Thrust washer for the universal joint under each leg of a motion platform. A hardened steel block, ground to 55.88 ±0.02 mm, rocks on a 35 mm pin between the ears of a steel yoke, milled 60 ±0.04 mm apart. One washer goes at each end of the block.

The ears have 42 mm bearing bores around the pin. Both the block and the ears leave 54 mm across for the washer. The joint must never bind, yet may not have more than 0.25 mm of end play, because the leg's force reverses and would make it knock.

Along this pin the leg leans up to 23°. That gives 15.6 kN of thrust at peak, and 39 kN once if the leg overruns. Grease reaches the faces from the bearings. Sixty a year.

The room beside the block is 60 − 55.88 = 4.12 mm. Two washers of 2 mm leave 0.12 mm of play. If each is held to ±0.02 mm, the play stays between 0.02 and 0.22 mm even when all the errors add up, so the joint neither binds nor knocks. Bought washers with a loose thickness band would not do that.

I turn them from hollow phosphor bronze bar, which runs well on hardened steel and can be faced to thickness in a step collet.

The outside is 50 mm, inside the 54 mm available. Against the ear only the ring outside the 42 mm bore carries: 531 mm² after the edge chamfers. That is 29 MPa at peak and 73 MPa in an overrun.

The bore is 35.2 mm, loose on the pin, so the washer locates without gripping. Chamfers of 0.3 mm break all four edges and lead the washer into its gap.

The model, in CadQuery:

```python
"""Large cardan washer."""

import cadquery as cq

MAIN_PIN_D = 35
BLOCK_WASHER_D = 50
BLOCK_WASHER_T = 2


def plain_ring(d, bore, length, edge=0.5):
    """Ring with broken edges outside and inside."""
    return (
        cq.Workplane("XY")
        .circle(d / 2)
        .circle(bore / 2)
        .extrude(length)
        .edges("%CIRCLE")
        .chamfer(edge)
    )


washer = plain_ring(BLOCK_WASHER_D, MAIN_PIN_D + 0.2, BLOCK_WASHER_T, 0.3)

result = washer
```
